- Sits on the last joint of a finger, about 16 mm wide, and passes push and pull between finger and drive.
- Datum: lower inner-ring face of two 2 × 5 × 1.5 mm ball bearings on which it swivels, 25° each way. An M2 screw comes down through both rings.
- The part above has a round foot, 7.1 mm across with a 4.1 mm bore, that reaches 0.8 mm below the datum. Beyond the foot its underside is 0.2 mm above the datum.
- An M2 set screw in that part, 4.7 mm off the axis, must be reached from the finger's side with the saddle near its middle position, whichever way round it is fitted.
- On each side of that part a skirt hangs over the saddle, from 4.75 to 8.25 mm off the middle. Beside the swivel's axis its underside is 2 mm above the datum at the inner face and 1 mm at the outer; it curves down fore and aft, about a cross axis 16.4 mm below the datum, and then runs out flat. With the part above in the middle of its arc between the skirts, these flats lie 0.3 mm below the datum; with it at an end of the arc, the saddle meets the skirts after half its swivel.
- A tape, 6 × 0.8 mm, holds the finger from below.
- Load: 10 N pull, shared by the tape's two sides.
- Skin contact; 50 a year.

The finger gives the form: an arch with a hollow of 8 mm radius, 17.4 mm long and 22.8 mm wide. Printed PA12 makes it with its strap slots in one piece, and beaded rails and round lugs keep its outer edges off the skin. The openings need more: plain strap slots would cut the hollow at a sharp edge of under 50° and leave square rims on the lugs. So these edges are rounded to 0.5 mm on the skin's side, and those of the insert's recess and the set screw's slots to 0.3 mm. Only the slots' short edges between lug and rail, and their long outer edges along the rail, stay unrounded. The short ones lie 0.5 mm behind the beads; the tape runs between the long ones and the finger.

The tape goes round a bar on each side, 1.7 mm thick, which lies inside the rail. The slots are 7 mm long for the 6 mm tape, and 6.6 mm between the lugs' rounded ends. With 5 N on a bar the bending is 5 × 7/12 = 2.9 N mm, or 6 MPa.

The crown is 3 mm thick. A dish, 1 mm deep and 7.9 mm wide, clears the foot. For the swivel's screw a headed brass insert is pressed into a reamed 2.99 mm bore from below, so a pull bears on its head. The head lies sunk, 0.1 mm short of the skin's side.

Two curved slots, 2.3 mm wide, let the set screw and its key through over 10° each way. There are two because the saddle can be fitted either way round.

The part in FreeCAD (millimetres):

```python
"""Saddle. An arch with a beaded rail along each side, and a round lug at each corner; the strap passes between the lugs.

x runs along the finger, and z up the swivel's axis from the crown, which lies 0.1 mm below the lower inner-ring face.
"""

import math
import FreeCAD as App
import Part
from FreeCAD import Vector

PLAY = 0.2
PRINT_PLAY = 0.3  # beside a printed face
PRESS = 0.01  # the reamed bore under its insert
BEARING_W = 1.5
SLIDER_W = 7.3
SWIVEL_TOP = -1.6
LIP_T = 0.8
LOCK_D = 2
LOCK_X = 4.7
LOCK_WAY = 10
SADDLE_L, SADDLE_R, SADDLE_T, SADDLE_BACK_R = 17.4, 8, 3, 18
SADDLE_RAIL, SADDLE_LUG = (9.9, -3.2, 1.5), (7.4, -5, 1.8)
SADDLE_WEB, SADDLE_EDGE, SADDLE_SET_BACK, SADDLE_TOE = 1.1, 1, 0.5, 4  # the arch's ends lie behind the beads'; its hollow runs out so many degrees above the lugs
SADDLE_BAR, SADDLE_BAR_R, SADDLE_DISH = (7.3, -3.1), 0.9, 1  # the strap's bar lies inside the rail, and the foot of the part above in a dish
SKIN_EDGE, HOLE_EDGE = 0.5, 0.3  # radii on the skin's side: of the strap slots and lugs, and of the other openings
CLEAR = 0.01  # the strap slots' rounds run out so far inside the hollow, so that no faces coincide
INSERT_D = 3
INSERT_L = 3
INSERT_HEAD = (5, 0.5)
FINGER_BAND = (6, 0.8)
SEAM_GAP = 0.05

O, X, Z = Vector(0, 0, 0), Vector(1, 0, 0), Vector(0, 0, 1)


def step(point, length, angle):
    return point[0] + length * math.cos(math.radians(angle)), point[1] + length * math.sin(math.radians(angle))


def tangent(a, b):
    """Heading and length of the straight from one round (x, y, radius) to the next; a negative radius is passed clockwise."""
    dx, dy, dr = (q - p for p, q in zip(a, b))
    length = math.sqrt(dx * dx + dy * dy - dr * dr)
    return math.degrees(math.atan2(dy, dx) - math.atan2(dr, length)), length


def line(*points):
    return Part.makePolygon([Vector(px, py, 0) for px, py in points])


def arc(*points):
    """An arc through three points."""
    return Part.Arc(*[Vector(px, py, 0) for px, py in points]).toShape()


def face(*outline):
    edges = [e for piece in outline for e in piece.Edges]
    return Part.Face(Part.Wire(Part.sortEdges(edges)[0]))


def across(profile, amount):
    """A profile of (y, z) points, extruded so far each way along x."""
    solid = profile.translated(Vector(0, 0, -amount)).extrude(Vector(0, 0, 2 * amount))
    return solid.rotated(O, Vector(1, 1, 1), 120)


SWIVEL_BOTTOM = SWIVEL_TOP - 2 * BEARING_W
SLIDER_BOTTOM = SWIVEL_BOTTOM - LIP_T
SADDLE_CROWN = SLIDER_BOTTOM - PRINT_PLAY + SADDLE_DISH
INSERT_TOP = SWIVEL_BOTTOM - SADDLE_CROWN  # over the saddle's crown


def curved_slot(centre, radius, middle, swing, width):
    """A slot along an arc, so many degrees to each side of its middle."""
    start, end = middle - swing, middle + swing
    inner, outer = radius - width / 2, radius + width / 2
    sides = [arc(*[step(centre, r, a) for a in (start, middle, end)]) for r in (inner, outer)]
    caps = [
        arc(step(centre, inner, a), step(step(centre, radius, a), width / 2, a + turn), step(centre, outer, a))
        for a, turn in ((start, -90), (end, 90))
    ]
    return face(*sides, *caps)


def bead(radius, start, end):
    """A round bar along x, with ball ends."""
    a, b = start + radius, end - radius
    profile = face(
        line((end, 0), (start, 0)),
        arc((start, 0), step((a, 0), radius, 225), (a, -radius)),
        line((a, -radius), (b, -radius)),
        arc((b, -radius), step((b, 0), radius, 315), (end, 0)),
    )
    return profile.revolve(O, X, 360)


(y, z), (width, thick) = SADDLE_BAR, FINGER_BAND
eye, slot = SADDLE_BAR_R + thick + PRINT_PLAY, width + 1
finger, back = (0, -SADDLE_R - SADDLE_T), (0, -SADDLE_BACK_R, SADDLE_BACK_R)
rail, lug = [(*centre, SADDLE_WEB) for *centre, _ in (SADDLE_RAIL, SADDLE_LUG)]
toe_at = math.degrees(math.atan2(lug[1] - finger[1], lug[0])) + SADDLE_TOE
toe = step(finger, SADDLE_R, toe_at)
under, over = tangent(lug, rail)[0] - 90, tangent(rail, back)[0] - 90
mouth_r = SADDLE_R - CLEAR + SKIN_EDGE
lean = math.degrees(math.acos((y - eye - SKIN_EDGE) / mouth_r))

# a slot round a bar, which widens downward; its rims on the hollow are rounded
rim = [step(step(finger, mouth_r, lean), SKIN_EDGE, a) for a in (lean + 180, 270 + lean / 2, 360)]
opening = across(
    face(
        arc(*rim),
        line(rim[2], (y - eye, 0), (y + eye, 0), (y + eye, z), (y + 2 * eye, z - SADDLE_R), (rim[0][0], z - SADDLE_R), rim[0]),
    ),
    slot / 2 + 2 * SKIN_EDGE,
)
# the slot's length, flared where it meets the hollow
mouth, flare = SADDLE_R - 2 * CLEAR, slot / 2 + SKIN_EDGE
ends = face(
    line((-flare, -mouth), (-SADDLE_R, -mouth), (-SADDLE_R, 0), (SADDLE_R, 0), (SADDLE_R, -mouth), (flare, -mouth)),
    arc((flare, -mouth), step((flare, -mouth - SKIN_EDGE), SKIN_EDGE, 135), (slot / 2, -mouth - SKIN_EDGE)),
    line((slot / 2, -mouth - SKIN_EDGE), (slot / 2, -2 * SADDLE_R), (-slot / 2, -2 * SADDLE_R), (-slot / 2, -mouth - SKIN_EDGE)),
    arc((-slot / 2, -mouth - SKIN_EDGE), step((-flare, -mouth - SKIN_EDGE), SKIN_EDGE, 45), (-flare, -mouth)),
).revolve(O, X, 360)
opening = opening.common(ends.translated(Vector(0, 0, finger[1])))
opening = opening.cut(Part.makeCylinder(SADDLE_BAR_R - SEAM_GAP, SADDLE_L, Vector(-SADDLE_L / 2, y, z), X))

# a bead whose end beside the tape is flat, with a rounded rim
radius = SADDLE_LUG[2]
flat, tip = width / 2 + PRINT_PLAY, SADDLE_L / 2
lug_bar = face(
    line((tip, 0), (flat, 0), (flat, SKIN_EDGE - radius)),
    arc((flat, SKIN_EDGE - radius), step((flat + SKIN_EDGE, SKIN_EDGE - radius), SKIN_EDGE, 225), (flat + SKIN_EDGE, -radius)),
    line((flat + SKIN_EDGE, -radius), (tip - radius, -radius)),
    arc((tip - radius, -radius), step((tip - radius, 0), radius, 315), (tip, 0)),
).revolve(O, X, 360)
lug_bar = lug_bar.rotated(O, X, -90)  # its seam lies on top, inside the arch

# the arch
heel = step(lug, SADDLE_WEB, under)
chord = math.dist(toe, heel)
bend = (math.degrees(math.atan2(heel[1] - toe[1], heel[0] - toe[0])) - (toe_at - 90)) / 2
foot = arc(toe, step(toe, chord / 2 / math.cos(math.radians(bend)), toe_at - 90 + bend), heel)
sweep = (over - under) % 360
bottom, middle, top = [step(rail, SADDLE_WEB, under + a) for a in (0, sweep / 2, sweep)]
wing = step(back, SADDLE_BACK_R, over)
half = [foot, line(heel, bottom), arc(bottom, middle, top), line(top, wing)]
end_x = SADDLE_L / 2 - SADDLE_SET_BACK
saddle = across(
    face(
        arc((-toe[0], toe[1]), (0, -SADDLE_T), toe),
        arc((-wing[0], wing[1]), (0, 0), wing),
        *half,
        *[piece.mirror(O, X) for piece in half],
    ),
    end_x,
)
saddle = saddle.makeFillet(SADDLE_EDGE, [e for e in saddle.Edges if abs(abs(e.CenterOfMass.x) - end_x) < 0.001])

across_at, height, radius = SADDLE_RAIL
rail_bar = bead(radius, -SADDLE_L / 2, SADDLE_L / 2).translated(Vector(0, across_at, height))
saddle = saddle.fuse([rail_bar.rotated(O, Z, turn) for turn in (0, 180)])
for turn in (0, 180):
    saddle = saddle.cut(opening.rotated(O, Z, turn))
across_at, height, radius = SADDLE_LUG
saddle = saddle.fuse([
    lug_bar.rotated(O, Z, turn).translated(Vector(0, side * across_at, height)) for side in (-1, 1) for turn in (0, 180)
])
saddle = saddle.cut(Part.makeCylinder(SLIDER_W / 2 + PRINT_PLAY, 2 * SADDLE_DISH, Vector(0, 0, -SADDLE_DISH)))
saddle = saddle.cut(Part.makeCylinder((INSERT_D - PRESS) / 2, 2 * SADDLE_R, Vector(0, 0, -SADDLE_R)))
for end in (0, 180):  # the set screw's way in, whichever way round the saddle is fitted
    way = curved_slot((0, 0), LOCK_X, end, LOCK_WAY, LOCK_D + PRINT_PLAY)
    saddle = saddle.cut(way.translated(Vector(0, 0, -SADDLE_R)).extrude(Vector(0, 0, 2 * SADDLE_R)))
# the insert's head lies sunk in the skin's side
head_z = INSERT_TOP - INSERT_L + INSERT_HEAD[1]
saddle = saddle.cut(Part.makeCylinder(INSERT_HEAD[0] / 2 + PLAY, SADDLE_T, Vector(0, 0, head_z - SADDLE_T)))
saddle = saddle.removeSplitter()
hollow = max(saddle.Faces, key=lambda f: f.Area)  # the largest face; the recess and the set screw's slots open inside it
rims = [e for wire in hollow.Wires if not wire.isSame(hollow.OuterWire) for e in wire.Edges]
saddle = saddle.makeFillet(HOLE_EDGE, rims)

result = saddle
Part.show(result)
```
